Between the upper blade rows of a turbomolecular rotor we need fixed vanes that lean the opposite way to the blades. The rotor is one piece, so each vane ring must go in from the side as two equal halves. One shape serves three levels: 12,000 halves a year.

Datum is the top of the blade row below. The underside of the ring's rim lies 0.8 mm above it, and the next row starts at 7 mm. The rotor turns clockwise seen from above at 60,000 rpm, with tips at 126 mm diameter. Most blades there slope 40 degrees at the root and 22 at the tip. The hub is 66 mm across at two levels and 56 mm at the third. In a knock the rotor can come 0.3 mm closer endwise and 0.25 mm sideways.

Spacer rings press on the rim from 128 to 133 mm diameter, inside a 133.1 mm bore, with about 1 kN. High vacuum, up to 100 °C.

At 12,000 halves a year a progressive die should pay, so the vanes are cut and bent from one flat strip. 5052-H32 aluminium, 0.61 mm thick, takes a bend radius equal to its thickness.

Each half has 17 vanes at 10 degree pitch, bent up 32 degrees, near the mean slope of the blades and leaning the other way. They rise to 5.3 mm above the rim's underside, which leaves 0.9 mm to the row above. A 0.6 mm slot at both ends of each vane frees it to bend, and 1.2 mm spokes tie the rims together.

The outer rim reaches 133 mm diameter and is at least 2.6 mm wide, so the spacers press on flat metal. The eye is 67.4 mm, 0.7 mm clear of the 66 mm hub. At the 56 mm hub the same eye leaves 5.7 mm open; that costs some compression and saves a die. The halves stop 0.1 mm short of the centre line, so they never jam against each other.

The model, in build123d:

```python
"""High stator half. Here z = 0 is the underside of the rim, 0.8 mm above the brief's datum."""

from math import cos, radians, tan
from build123d import *

SLIP = 0.1
SHEET, VANE_BEND_R, VANE_SLOT, SPOKE, VANE_TIP_R, INNER_RIM = 0.61, 0.61, 0.6, 1.2, 62.5, 2.5
HIGH_STATOR = (67.4, 36, 32)
NEST_D = 133


def vane_layout(eye, pitches):
    """The angles of the bend lines, and the flat corners of a window and of its vane, with the bend line on x."""
    pitch, root = radians(360 / pitches), eye / 2 + INNER_RIM

    def corners(inset):
        ends = root + inset, VANE_TIP_R + VANE_SLOT - inset
        return [(x, 0) for x in ends] + [(x, x * tan(pitch) - (SPOKE + inset) / cos(pitch)) for x in ends[::-1]]

    return [(k + 0.5) * 360 / pitches - 90 for k in range(pitches // 2 - 1)], corners(0), corners(VANE_SLOT)


def bend_allowance(angle):
    return radians(angle) * (VANE_BEND_R + 0.38 * SHEET)


def make_stator_half(eye, pitches, angle):
    lines, window, flat = vane_layout(eye, pitches)
    bend, allowance = Axis((0, 0, SHEET + VANE_BEND_R), (1, 0, 0)), bend_allowance(angle)
    with BuildPart() as vane:
        with BuildSketch(Plane.XZ):
            with Locations(flat[0]):
                Rectangle(flat[1][0] - flat[0][0], SHEET, align=Align.MIN)
        revolve(axis=bend, revolution_arc=angle)
        with BuildSketch(Pos(bend.position) * Rot(angle, 0, 0) * Pos(-bend.position)):
            Polygon(*[(x, max(y - allowance, 0)) for x, y in flat], align=None)
        extrude(amount=SHEET)
    with BuildPart() as half:
        with BuildSketch():
            Circle(NEST_D / 2)
            Circle(eye / 2, mode=Mode.SUBTRACT)
            split(bisect_by=Plane.YZ.offset(SLIP))
            with Locations(*[Rot(0, 0, a) for a in lines]):
                Polygon(*window, align=None, mode=Mode.SUBTRACT)
        extrude(amount=SHEET)
        add([Rot(0, 0, a) * vane.part for a in lines])
    return half.part


result = make_stator_half(*HIGH_STATOR)
```
